- Lets a fitter push a 1/8 inch (3.2 mm) needle into a running water circuit to read its pressure. Distances are from the valve's boss face, outward positive.
- Boss: 17.6 mm face; 13.76 mm seal bore to -2, G1/4 thread to -10, bottom at -12.5. O-ring 11 x 1.5.
- Two EPDM cores, 8 mm across and 5 mm long, close behind the needle when squeezed into 7 mm. They need 4 mm of free length on the water side, then a 4 mm long retainer, 7.04 mm across. All go in from that side.
- Cap: M10 x 1, 7.55 mm deep inside, with a 1.5 mm soft washer in its end, to be squeezed 0.25 mm.
- Tether eye: 12 mm bore, 1.8 mm thick. It stays on the port when the cap is off.
- The next port's axis is 21.6 mm away; its tether is 20.5 mm wide.
- 25 bar, proof 37.5 bar; -20 to 120 °C.
- 100,000 a year, two per valve.

The cores set the inside. A 7 mm bore, 18 mm deep, enters from the water side: 10 mm for two cores, 4 mm for the rubber that the needle pushes aside and 4 mm for the retainer. It ends at a shoulder round a 3.5 mm needle hole, so water pressure presses the cores against metal.

C360 hexagon bar, 15 mm across flats, gives the spanner its grip without milling, and its 17.3 mm corners stay on the boss. The hexagon is 17.7 mm long. Everything else is turned.

The G1/4 stub is 9 mm long. An O-ring groove behind its thread leaves 2.2 mm of wall round the bore. At proof pressure the thread holds 3.75 x 149 mm² = 560 N.

In front of the hexagon, an 11.9 mm groove, 2 mm wide, lets the tether's eye turn behind a 13.5 mm lip. The cap's foot stops on the same lip. The M10 x 1 nozzle ends 6.3 mm beyond it, which limits the washer's squeeze to 0.25 mm however hard the cap is tightened.

The model, in build123d:

```python
"""Test port."""

from math import cos, radians
from build123d import *

G1_4 = (13.16, 1.337)
PORT_M = (10, 1)
RELIEF_W = 2
LEAD_IN = 0.7
SEAL_W = 2
SEAL_DEPTH = 1.2
SEAL_STEP = 0.6
PLAY = 0.1
PORT_AF = 15
HEX_L = 17.7
EYE_D, LIP_D, STUB_L, NOZZLE_L, PROBE_D = 12, 13.5, 9, 27, 3.5  # for a needle of 1/8 inch
CORE_BORE = 7
CORE_L = 5
RETAINER_L = 4
CORE_SLACK = 4  # room for the rubber that the probe pushes aside
CAP_FOOT = HEX_L + SEAL_W + 1
UP = (Align.CENTER, Align.CENTER, Align.MIN)
CUT = Mode.SUBTRACT


def section(outline):
    """The half section of a turned shape, in the XZ plane."""
    return Face(Wire.make_polygon([(d / 2, 0, z) for d, z in outline]))


def turn(outline, mode=Mode.ADD):
    """Adds or cuts a solid of revolution about Z; its ends are flat."""
    ends = [(0, z) for d, z in (outline[-1], outline[0]) if d]
    revolve(section(outline + ends), Axis.Z, mode=mode)


def groove(mouth, root, z, width):
    revolve(section([(mouth, z), (root, z), (root, z + width), (mouth, z + width)]), Axis.Z, mode=CUT)


def flats(across, z, height):
    """Six spanner flats, one of them facing -Y."""
    with Locations((0, 0, z)), PolarLocations(across / 2, 6, 30):
        Box(5, across, height, align=(Align.MIN, Align.CENTER, Align.MIN), mode=CUT)


def tip(thread, z, way):
    """The chamfered start of an outside thread; way leads along it."""
    return [(thread[0] - 2 * LEAD_IN, z), (thread[0], z + way * LEAD_IN)]


def seal_bore(thread):
    return thread[0] + SEAL_STEP


def seal_groove(thread, z):
    """The relief behind a plug's thread, which also carries its O-ring."""
    return thread[0], seal_bore(thread) - 2 * SEAL_DEPTH, z, SEAL_W


PORT_CORNERS = PORT_AF / cos(radians(30))
PORT_STUB = [(G1_4[0] - 2, -STUB_L), (G1_4[0], 1 - STUB_L), (G1_4[0], 0), (PORT_CORNERS - 1, 0), (PORT_CORNERS, 0.3)]
PORT_NOZZLE = [*tip(PORT_M, NOZZLE_L, -1), (PORT_M[0], CAP_FOOT), (LIP_D, CAP_FOOT), (LIP_D, HEX_L), (PORT_AF, HEX_L), (PORT_CORNERS, HEX_L - 0.7)]
STUB_GROOVE = seal_groove(G1_4, -SEAL_W)
NOZZLE_GROOVES = [(LIP_D, EYE_D - PLAY, HEX_L, SEAL_W), (PORT_M[0], PORT_M[0] - 1.6, CAP_FOOT, RELIEF_W)]
CORE_ROOM = RETAINER_L + CORE_SLACK + 2 * CORE_L

with BuildPart() as port:
    turn(PORT_STUB + PORT_NOZZLE[::-1])
    flats(PORT_AF, 0, HEX_L)
    for g in [STUB_GROOVE] + NOZZLE_GROOVES:
        groove(*g)
    Hole(PROBE_D / 2)
    with Locations((0, 0, -STUB_L)):
        Cylinder(CORE_BORE / 2, CORE_ROOM, align=UP, mode=CUT)

result = port.part
```
